Fifty 2 mL sample vials have to stand upright on a lab bench or refrigerator shelf, and this part alone holds them. Each vial is 11.6 mm across and 32 mm tall with an 11 mm cap, and needs a hole of 12.0 to 12.5 mm over its full depth, at least 14 mm of its height standing out and 5 mm between caps. Measured from the bench, the part may be 25 mm high, on a footprint of 200 x 105 mm. It must stack on an identical part, whether that one is empty or full of capped vials. Capping pushes 70 N down on any one vial, and a hand may squeeze 100 N across the width. It must catch solvent drips, rinse clean, and stand -20 °C and, empty, 121 °C steam. We need 50,000 a year at low cost.

Steam, solvents and low cost point to polypropylene, -20 °C to an impact copolymer of it (the homopolymer turns brittle near 0 °C), and 50,000 a year pays for an injection mould. Even walls then rule out a solid block, so 50 closed cups hang from a 2 mm deck inside a 2 mm skirt.

Wells are 15 mm deep, leaving 17 mm of vial showing. Their 0.5 degree draft takes the bore from 12.4 to 12.14 mm, within the allowed hole. Cups 15 mm across at 17 mm pitch leave 2 mm of mould steel between them and 6 mm between the caps of centred vials.

Webs 15 mm deep tie each column of five cups to both long skirts. They carry the 70 N push at about 15 MPa and prop the skirts against a squeeze. With none lengthwise, the channels between columns stay open for rinsing.

Four corner ridges, 0.7 mm high, locate the skirt of a part stacked on an empty one. Over full vials, a 12.2 mm seat under each cup takes the cap below.

The part in CadQuery (millimetres):

```python
"""Rack."""

import cadquery as cq
from math import radians, sin, tan

COLUMNS, ROWS = 10, 5
PITCH = 17
BORE = 12.4
WELL_DEPTH = 15
WELL_DRAFT = 0.5
MOUTH_R = 0.8
FLOOR_R = 0.4
MARGIN = 12  # from the outer wells' centres
LENGTH = (COLUMNS - 1) * PITCH + 2 * MARGIN
WIDTH = (ROWS - 1) * PITCH + 2 * MARGIN
HEIGHT = 21
CORNER_R = 3.5
EDGE_R = 0.8
SKIRT_DRAFT = 1
WALL = 2  # deck and skirt
CUP_WALL = 1.3  # at the deck
FLOOR = 1.2  # as thick as the cup wall that feeds it
CUP_DRAFT = 1  # cups and cap seats
ROOT_R = 0.5  # where skirt, cups and webs meet the deck
WEB = 1.4  # at its root
WEB_DEPTH = 15  # just past the well floors, which take the webs' pull
WEB_DRAFT = 0.75
WEB_END_R = 0.6  # where a web meets a cup or the skirt
WEB_EDGE_R = 0.35
GATE_D, GATE_HEIGHT = 4, 1.5  # between four middle cups
DRILL_POINT = 118
MARK_LENGTH = 2.8
MARK_WIDTH = 0.6
MARK_DEPTH = 0.2  # sunk, so that the rim of a rack above lies flat
MARK_DRAFT = 20
MARK_OFFSET = 8.9  # from the well's centre
SEAT_D = 12.2
SEAT_DEPTH = 2.5
SEAT_LEAD_IN = 0.5
SEAT_R = 0.4
STACK_PLAY = 0.5  # a side
LOCATOR_LEG = 5.8
LOCATOR_WIDTH = 1.1
LOCATOR_HEIGHT = 0.7
LOCATOR_BEND_R = 1.4  # on its centre line
LOCATOR_EDGE_R = 0.3
LOCATOR_ROOT_R = 0.15
LOCATOR_DRAFT = 5
CEILING_Z = HEIGHT - WALL
FLOOR_Z = HEIGHT - WELL_DEPTH
SEAT_Z = FLOOR_Z - FLOOR
CUP_Z = SEAT_Z - SEAT_DEPTH
GATE = (0, PITCH / 2, CEILING_Z - GATE_HEIGHT)


def at_height(z):
    """A filter for the edges or faces whose centres lie at height z."""
    return lambda shape: abs(shape.Center().z - z) < 0.01


def at_wells(solid, z):
    """A copy of the solid on the axis of each well, raised to height z."""
    wells = cq.Workplane(origin=(0, 0, z)).rarray(PITCH, PITCH, COLUMNS, ROWS)
    return wells.eachpoint(lambda loc: solid.moved(loc), True)


# Deck and skirt
outline = cq.Sketch().rect(LENGTH, WIDTH).vertices().fillet(CORNER_R)
rack = (
    cq.Workplane()
    .placeSketch(outline)
    .extrude(HEIGHT, taper=SKIRT_DRAFT)
    .faces(">Z")
    .edges()
    .fillet(EDGE_R)
)

# Hollow underside
hollow = cq.Sketch().rect(LENGTH - 2 * WALL, WIDTH - 2 * WALL).vertices().fillet(CORNER_R - WALL)
rack = rack.cut(cq.Workplane().placeSketch(hollow).extrude(CEILING_Z, taper=SKIRT_DRAFT))

# A cup hangs from the deck round each well
cup_radius, cup_height, slope = BORE / 2 + CUP_WALL, CEILING_Z - CUP_Z, tan(radians(CUP_DRAFT))
cup = cq.Solid.makeCone(cup_radius - cup_height * slope, cup_radius, cup_height)
rack = rack.union(at_wells(cup, CUP_Z))

# The stub of the sprue, with the point of the drill that takes the rest off
stub = (
    cq.Workplane("XZ", origin=GATE)
    .polyline(
        [
            (0, GATE_D / 2 / tan(radians(DRILL_POINT / 2))),
            (GATE_D / 2, 0),
            (GATE_D / 2, GATE_HEIGHT),
            (0, GATE_HEIGHT),
        ]
    )
    .close()
    .revolve(360, (0, 0), (0, 1))
)
rack = rack.union(stub)

# Webs tie each column of cups into a beam from skirt to skirt; the channels between columns stay open to rinse
web_root = WEB / 2
web_edge = web_root - WEB_DEPTH * tan(radians(WEB_DRAFT))
web = (
    cq.Workplane("XZ", origin=(0, (WIDTH - WALL) / 2, CEILING_Z))
    .polyline([(-web_edge, -WEB_DEPTH), (web_edge, -WEB_DEPTH), (web_root, 0), (-web_root, 0)])
    .close()
    .extrude(WIDTH - WALL)
    .edges("|Y")
    .edges("<Z")
    .fillet(WEB_EDGE_R)
    .val()
)
webs = cq.Workplane().rarray(PITCH, PITCH, COLUMNS, 1).eachpoint(lambda loc: web.moved(loc), True)
rack = rack.union(webs)
rack = rack.edges().filter(at_height(CEILING_Z - (WEB_DEPTH - WEB_EDGE_R) / 2)).fillet(WEB_END_R)
rack = rack.edges().filter(at_height(CEILING_Z)).fillet(ROOT_R)

# Cap seats with a chamfered lead-in
seat = cq.Solid.makeCone(SEAT_D / 2 + SEAT_DEPTH * slope, SEAT_D / 2, SEAT_DEPTH)
rack = rack.cut(at_wells(seat, CUP_Z))
rack = (
    rack.edges()
    .filter(at_height(CUP_Z))
    .edges(cq.selectors.RadiusNthSelector(0))
    .chamfer(SEAT_LEAD_IN)
)
rack = rack.edges().filter(at_height(SEAT_Z)).fillet(SEAT_R)

# Blind wells with a rounded lead-in
well = cq.Solid.makeCone(BORE / 2 - WELL_DEPTH * tan(radians(WELL_DRAFT)), BORE / 2, WELL_DEPTH)
rack = rack.cut(at_wells(well, FLOOR_Z))
rack = (
    rack.edges()
    .filter(at_height(HEIGHT))
    .edges(cq.selectors.RadiusNthSelector(-1))
    .fillet(MOUTH_R)
)
rack = rack.edges().filter(at_height(FLOOR_Z)).fillet(FLOOR_R)

# An L-shaped locator at each corner of the deck
inset = WALL + STACK_PLAY + LOCATOR_WIDTH / 2
x, y, leg = LENGTH / 2 - inset, WIDTH / 2 - inset, LOCATOR_LEG - LOCATOR_WIDTH
half, bend = LOCATOR_WIDTH / 2, LOCATOR_BEND_R
locators = (
    cq.Workplane(origin=(0, 0, HEIGHT))
    .moveTo(x + half, y - leg)
    .lineTo(x + half, y - bend)
    .tangentArcPoint((x - bend, y + half), relative=False)
    .lineTo(x - leg, y + half)
    .tangentArcPoint((x - leg, y - half), relative=False)
    .lineTo(x - bend, y - half)
    .tangentArcPoint((x - half, y - bend), relative=False)
    .lineTo(x - half, y - leg)
    .tangentArcPoint((x + half, y - leg), relative=False)
    .close()
    .extrude(LOCATOR_HEIGHT, taper=LOCATOR_DRAFT)
    .mirror("YZ", union=True)
    .mirror("XZ", union=True)
)
rack = rack.union(locators)
rack = (
    rack.faces()
    .filter(at_height(HEIGHT))
    .wires()
    .filter(lambda wire: wire.BoundingBox().xlen < BORE)  # the wells' mouths are wider
    .edges()
    .fillet(LOCATOR_ROOT_R)
)
rack = rack.faces(">Z").edges().fillet(LOCATOR_EDGE_R)

# Index marks in the right and front margins, without their letters and numbers; A1 is the front right well
x, y = LENGTH / 2 - MARGIN, MARGIN - WIDTH / 2
mark_height = MARK_LENGTH * sin(radians(60))
first_mark = (
    cq.Workplane(origin=(x + MARK_OFFSET, y, HEIGHT))
    .polyline(
        [
            (-mark_height / 2, 0),
            (mark_height / 2, -MARK_LENGTH / 2),
            (mark_height / 2, MARK_LENGTH / 2),
        ]
    )
    .close()
    .extrude(-MARK_DEPTH, taper=MARK_DRAFT)
)
row_marks = (
    cq.Workplane(origin=(x + MARK_OFFSET, PITCH / 2, HEIGHT))
    .rarray(PITCH, PITCH, 1, ROWS - 1)
    .slot2D(MARK_LENGTH, MARK_WIDTH)
    .extrude(-MARK_DEPTH, taper=MARK_DRAFT)
)
column_marks = (
    cq.Workplane(origin=(0, y - MARK_OFFSET, HEIGHT))
    .rarray(PITCH, PITCH, COLUMNS, 1)
    .slot2D(MARK_LENGTH, MARK_WIDTH, 90)
    .extrude(-MARK_DEPTH, taper=MARK_DRAFT)
)
rack = rack.cut(first_mark).cut(row_marks).cut(column_marks)

result = rack
```
